A vacuum valve manifold has to hang directly under a roof tube of a welded stainless packing cell, and this piece carries it. The tube is 50 mm square and horizontal. The manifold weighs 1.6 kg and measures 240 mm wide, 100 mm high and 56 mm deep; its back is flush with the tube's rear face and its top is 10 mm below the tube. Its M6 fixing holes are 260 mm apart, 60 mm below the tube's underside. Hoses pull on it as the robot moves. One per cell, 100 a year.

Since the manifold's back is in line with the tube's rear face, a flat plate behind both is enough, with no bends. I cut it by laser from 304, the same as the frame, so it can be welded on.

It is 290 × 160 mm. The upper 40 mm lap the tube and stop 10 mm below its top, which leaves a ledge for the weld. The lower edge ends 10 mm below the manifold. The width leaves 15 mm from each fixing hole's centre to the edge.

The weight is small: 16 N, 28 mm in front of the plate, bends it with less than 0.5 N m. The 3 mm thickness is there for the weld and for tugging hoses. The two 6.6 mm holes are plain, so the manifold comes off with screws and nuts, and a damaged thread never means work on the frame.

The part in CadQuery (millimetres):

```python
"""Manifold plate. Origin midway between the fixing holes, on the plate's back; Y is up.
The tube's underside is at y = 60, and the face at z = 3 lies against tube and manifold."""

import cadquery as cq

CLEAR = {3: 3.4, 4: 4.5, 5: 5.5, 6: 6.6, 8: 9.0, 10: 11.0, 12: 13.5}
MANIFOLD_SIZE = (240, 56, 100)
MANIFOLD_HOLES = 260
MANIFOLD_PLATE = (290, 160, 3)

MANIFOLD_SCREWS = [(side * MANIFOLD_HOLES / 2, 0) for side in (1, -1)]

w, h, t = MANIFOLD_PLATE
plate = (
    cq.Workplane("XY")
    .box(w, h, t, centered=(True, True, False))
    .edges("|Z")
    .fillet(6)
    .translate((0, (h - MANIFOLD_SIZE[2]) / 2 - 10, 0))
)
screw_holes = cq.Workplane("XY").pushPoints(MANIFOLD_SCREWS).circle(CLEAR[6] / 2).extrude(t)

result = plate.cut(screw_holes)
```
